This wheel drives the mower's rubber track. The track has a pitch of 60 mm, and its steel cords lie 6 mm outside its inner face. One pocket per pitch, 22 mm wide and 34 mm long, receives the tooth; the rubber there is 17 mm thick. Between the pockets stand pairs of steel horns, 27 mm apart and 20 mm high, and the wheel has to run between them.

It goes on a hub with a 44 mm seat and a 52 mm shoulder. One turn must move the track by 720 mm to give the right speed.

The drive peaks at 200 N m, a pull of about 1,750 N, and in the worst case one tooth takes it all. Expect mud, grit and stones. 600 a year, and the tooling budget is close to nothing.

720 mm a turn at a pitch of 60 mm means twelve teeth. The pitch is true at the cords, so the root circle on which the track lies has a radius of 108.5 mm: 2π × 114.5/12 = 59.95 mm.

A flat profile needs no tool if a laser cuts it, so the wheel is one S355 plate, 15 mm thick. That leaves 3.5 mm each side in the pocket and 6 mm to each horn.

The teeth reach 124 mm. They stand 15.5 mm high, less than the 17 mm of rubber. They taper to 12 mm at the tip, with corners of 4 mm, so that they enter and leave the pocket freely. At the root they are about 25 mm wide, and the full pull at the tip bends one with only 18 MPa.

Four windows take out about 1 kg and let mud fall through. The 44.2 mm hole fits the hub's seat, where the plate is welded.

The model, in CadQuery:

```python
"""Sprocket. Twelve teeth for a rubber track of 60 mm pitch."""

import math
import cadquery as cq

SPROCKET_TEETH = 12
SPROCKET_ROOT_R = 108.5
SPROCKET_TIP_R = 124
SPROCKET_T = 15
HUB_SEAT_D = 44


def polar(radius, degrees, about=(0, 0)):
    return (about[0] + radius * math.cos(math.radians(degrees)), about[1] + radius * math.sin(math.radians(degrees)))


base = cq.Workplane("XY", origin=(0, 0, -SPROCKET_T / 2))

wheel = base.circle(SPROCKET_ROOT_R).circle(HUB_SEAT_D / 2 + 0.1).extrude(SPROCKET_T)

tooth = (
    base.polyline([(SPROCKET_ROOT_R - 4, -14), (SPROCKET_TIP_R, -6), (SPROCKET_TIP_R, 6), (SPROCKET_ROOT_R - 4, 14)])
    .close()
    .extrude(SPROCKET_T)
    .edges("|Z and >X")
    .fillet(4)
)
for k in range(SPROCKET_TEETH):
    wheel = wheel.union(tooth.rotate((0, 0, 0), (0, 0, 1), k * 360 / SPROCKET_TEETH))

window = (
    base.polyline([(34, 0), polar(90, -30), (84, 0), polar(90, 30)])
    .close()
    .extrude(SPROCKET_T)
    .edges("|Z and (<Y or >Y)")
    .fillet(10)
    .edges("|Z and <X")
    .fillet(8)
    .edges("|Z and >X")
    .fillet(40)
)
for k in range(4):
    wheel = wheel.cut(window.rotate((0, 0, 0), (0, 0, 1), k * 90))

result = wheel
```
